- Frames a robot's screen and joins the head's front parts; 10,000 a year.
- Datum: middle of the face; x across, y into the head, z up; mm.
- Clear cover: oval 205 x 135.5, 1.5 thick, flush, glued on. A screen, 165 x 100 about z -2, is bonded behind it.
- Camera: 8.5 square, front y 4.3, at z 58; lens hole 7. Indicator lights at x ±8.
- Light bars: 45 x 3, upright, at x ±86.6; their boards' screws at (±88.5, ±28), y 8.5.
- Inner carrier: y 8.5, screws (±60, 54), (±60, -58).
- Cheek panels: outside x ±93 from y 4.3; screws (±87, ±41), y 12.
- Rear shell: meets it at y 20 between the cheek panels, half width 92.8, half height 79. With the cheeks, the head's outline there has a half width of 114.5.
- Neck: 74 wide, from below, through a slot 76 wide behind y 13. Inside the head its curved front reaches forward to y 7.9.
- People lift the 2.56 kg robot by the head.

Every part fitted to it comes from the front or the back, so the surround is one injection moulding that opens along y. PC-ABS takes a gloss from the polished mould and thread-forming screws in its bosses. The wall is 2.8 mm.

The clear cover lies in a 1.5 mm recess with 0.2 mm round it. Behind it is a glue ledge almost 20 mm wide at the sides. At the lower corners the screen's opening reaches the oval's edge and the ledge runs out, so the glue line is broken there.

All screw bosses stand on the ledge's back. Those for carrier and light boards end at y 8.5, and those for the cheeks at y 12, so each part seats without spacers. Lifting puts 25 N on four carrier screws, about 6 N each.

The camera sits in a square pocket with 0.1 mm a side, which centres its lens in the 7 mm hole. The cheek openings leave a 0.3 mm gap, which their draft widens to 0.5 mm at the rear edge.

The model, in CadQuery:

```python
"""Face surround."""

import math
from itertools import accumulate
import cadquery as cq

WALL = 2.8
RIB = 1.5
SEAM, PLAY, DRAFT = 0.3, 0.1, 0.6
SMALL_BOSS = 4.4
SMALL_PILOT = 1.7
HEAD_ROWS = [(0, 104.5, 70.5, 70.8), (2, 107.3, 73, 73.4), (6, 110.5, 75.8, 76), (13, 113.5, 78.2, 78.3), (20, 114.5, 79, 79.3), (30, 114.2, 78.5, 79.1), (42, 112.6, 76, 78.2),
             (56, 108.5, 71.5, 75.5), (70, 100.5, 65, 70), (84, 86, 55, 61.5), (96, 65, 41, 47), (104, 39, 24.5, 28), (107, 12, 7.5, 8.5)]
HEAD_N, HEAD_SEAM = (2.6, 2.8), 20
FACE_COVER, FACE_COVER_T = (102.5, 68, 67.5), 1.5
SCREEN = (165, 100)
SCREEN_Z = -2
SCREEN_BACK = 8.5
CAMERA_D, CAMERA_Z, CAMERA = 7, 58, 8.5
LAMP_X, LAMP_D = 8, 1.5  # the charging light and the camera light
BAR_X, BAR_W, BAR_L, BAR_SCREW = 86.6, 3, 45, (88.5, 28)
CHEEK_X = 93
CHEEK_Y = 4.3
CHEEK_SCREW = (87, 41)
CHEEK_LUG_Y = 12
NECK_SLOT, NECK_SLOT_FRONT = 38, 13
CARRIER_SCREWS = [(60, 54), (60, -58)]
FAR = 400


def both(points):
    """The points and their mirror images across x = 0."""
    return [(side * p[0], *p[1:]) for p in points for side in (1, -1)]


def post(d, root, tip, draft=DRAFT):
    """A drafted boss or core pin, d across at its tip."""
    way = cq.Vector(*tip) - cq.Vector(*root)
    return cq.Solid.makeCone(d / 2 + way.Length * math.tan(math.radians(draft)), d / 2, way.Length, cq.Vector(*root), way)


def pilot(d, mouth, floor):
    """The drafted hole for a thread-forming screw, d across at half its depth."""
    depth = (cq.Vector(*floor) - cq.Vector(*mouth)).Length
    return post(d - depth * math.tan(math.radians(0.9)), mouth, floor, 0.9)


def faired(rows, count):
    """Rows at even steps, on curves that pass through the given ones and never overshoot them."""
    steps = [math.hypot(b[0] - a[0], max(abs(v - u) for u, v in zip(a[1:], b[1:]))) for a, b in zip(rows, rows[1:])]
    rates = [[(v - u) / h for u, v in zip(a, b)] for a, b, h in zip(rows, rows[1:], steps)]
    slopes = [rates[0], *([2 * p * q / (p + q) if p * q > 0 else 0 for p, q in zip(a, b)] for a, b in zip(rates, rates[1:])), rates[-1]]
    out = []
    for i in range(count):
        s, k = i * sum(steps) / (count - 1), 0
        while k < len(steps) - 1 and s > steps[k]:
            s, k = s - steps[k], k + 1
        t, h = s / steps[k], steps[k]
        out.append([(1 + 2 * t) * (1 - t) ** 2 * a + t * (1 - t) ** 2 * h * p + t * t * (3 - 2 * t) * b + t * t * (t - 1) * h * q for a, b, p, q in zip(rows[k], rows[k + 1], slopes[k], slopes[k + 1])])
    return out


def hollowed(rows, wall, first, last):
    """The rows of the room behind a wall of even thickness, from first to last."""
    fine = faired(rows, 1500)
    places = [first, *(r[0] for r in faired(rows, 40) if first + 0.2 < r[0] < last - 0.2), last]
    out = []
    for y in places:
        near = [(r, math.sqrt(wall**2 - (r[0] - y) ** 2)) for r in fine if abs(r[0] - y) < wall]
        out.append([y, *(min(r[i] - d for r, d in near) for i in (1, 2, 3))])
    return out


def oval(y, half, top, bottom):
    """A full oval across Y at y, widest at z = 0."""
    edges = []
    for high, power in zip((top, -bottom), HEAD_N):
        turns = [k * math.pi / 240 for k in range(241)]
        rise = [abs(math.sin(t)) ** (2 / power) if 0 < k < 240 else 0 for k, t in enumerate(turns)]
        fine = [cq.Vector(-half * math.copysign(abs(math.cos(t)) ** (2 / power), math.cos(t)), y, high * r) for t, r in zip(turns, rise)]
        run = [0, *accumulate((b - a).Length for a, b in zip(fine, fine[1:]))]
        points = [fine[0]]
        for k in range(1, 12):
            s = run[-1] * k / 12
            i = next(i for i, r in enumerate(run) if r > s) - 1
            points.append(fine[i] + (fine[i + 1] - fine[i]) * ((s - run[i]) / (run[i + 1] - run[i])))
        ways = [cq.Vector(0, 0, way * high).normalized() * (run[-1] / 12) for way in (1, -1)]
        edges.append(cq.Edge.makeSpline([*points, fine[-1]], tangents=ways, parameters=list(range(13)), scale=False))
    return cq.Wire.assembleEdges(edges)


def head_skin(wall=0.0):
    rows = HEAD_ROWS
    if wall:
        rows = hollowed(rows, wall, FACE_COVER_T + wall, rows[-1][0] - wall)
    return cq.Workplane(obj=cq.Solid.makeLoft([oval(*row) for row in faired(rows, 30)]))


def cheek_zone(more=0.0):
    """What the left cheek panel takes of the head."""
    x, y = CHEEK_X - more, CHEEK_Y - more
    return (
        cq.Workplane("XY", origin=(0, 0, -100))
        .moveTo(x + 30, y + 3.5)
        .lineTo(x + 3, y)
        .threePointArc((x + 0.8, y + 0.7), (x, y + 3))
        .lineTo(x - (2 if more > 0 else 0), 130)
        .lineTo(x + 30, 130)
        .close()
        .extrude(200)
    )


def surround_bosses():
    return [*((x, SCREEN_BACK, z) for x, z in both([*CARRIER_SCREWS, BAR_SCREW, (BAR_SCREW[0], -BAR_SCREW[1])])), *((x, CHEEK_LUG_Y, z) for x, z in both([CHEEK_SCREW, (CHEEK_SCREW[0], -CHEEK_SCREW[1])]))]


def screen_opening():
    depth = SCREEN_BACK - FACE_COVER_T
    more = 2 * (2 * PLAY + depth * math.tan(math.radians(DRAFT)))
    return (
        cq.Workplane("XZ", origin=(0, SCREEN_BACK, SCREEN_Z))
        .rect(SCREEN[0] + more, SCREEN[1] + more)
        .extrude(depth, taper=DRAFT)
    )


floor = FACE_COVER_T + WALL
front = cq.Workplane("XZ", origin=(0, -1, 0)).rect(FAR, FAR).extrude(-(HEAD_SEAM - SEAM / 2 + 1))
cheek = cheek_zone(SEAM)
neck_slot = cq.Workplane("XY", origin=(0, NECK_SLOT_FRONT + 10, -100)).slot2D(2 * NECK_SLOT + 0.2, 20).extrude(40)
face_cover = cq.Solid.extrudeLinear(oval(0, *(size + 2 * PLAY for size in FACE_COVER)), [], cq.Vector(0, FACE_COVER_T, 0))

surround = (
    head_skin()
    .intersect(front)
    .cut(head_skin(WALL))
    .cut(cheek)
    .cut(cheek.mirror("YZ"))
    .cut(neck_slot)
    .cut(face_cover)
)

for x, y, z in surround_bosses():
    surround = surround.union(post(SMALL_BOSS, (x, floor - 0.5, z), (x, y, z)))

camera_wall = cq.Workplane("XZ", origin=(0, floor - 0.5, CAMERA_Z)).rect(CAMERA + 2 * RIB, CAMERA + 2 * RIB).extrude(-3)
camera_room = cq.Workplane("XZ", origin=(0, floor, CAMERA_Z)).rect(CAMERA + 2 * PLAY, CAMERA + 2 * PLAY).extrude(-3)
surround = surround.union(camera_wall).cut(camera_room)

for x, y, z in surround_bosses():
    surround = surround.cut(pilot(SMALL_PILOT, (x, y, z), (x, y - (6.1 if y == SCREEN_BACK else 7), z)))

camera_hole = cq.Workplane("XZ").center(0, CAMERA_Z).circle(CAMERA_D / 2).extrude(-floor)
lamp_holes = cq.Workplane("XZ").pushPoints(both([(LAMP_X, CAMERA_Z)])).circle(LAMP_D / 2).extrude(-floor)
bar_slots = cq.Workplane("XZ").pushPoints(both([(BAR_X, 0)])).slot2D(BAR_L + 2 * PLAY, BAR_W + 2 * PLAY, 90).extrude(-floor)
surround = surround.cut(camera_hole).cut(lamp_holes).cut(bar_slots).cut(screen_opening())

result = surround
```
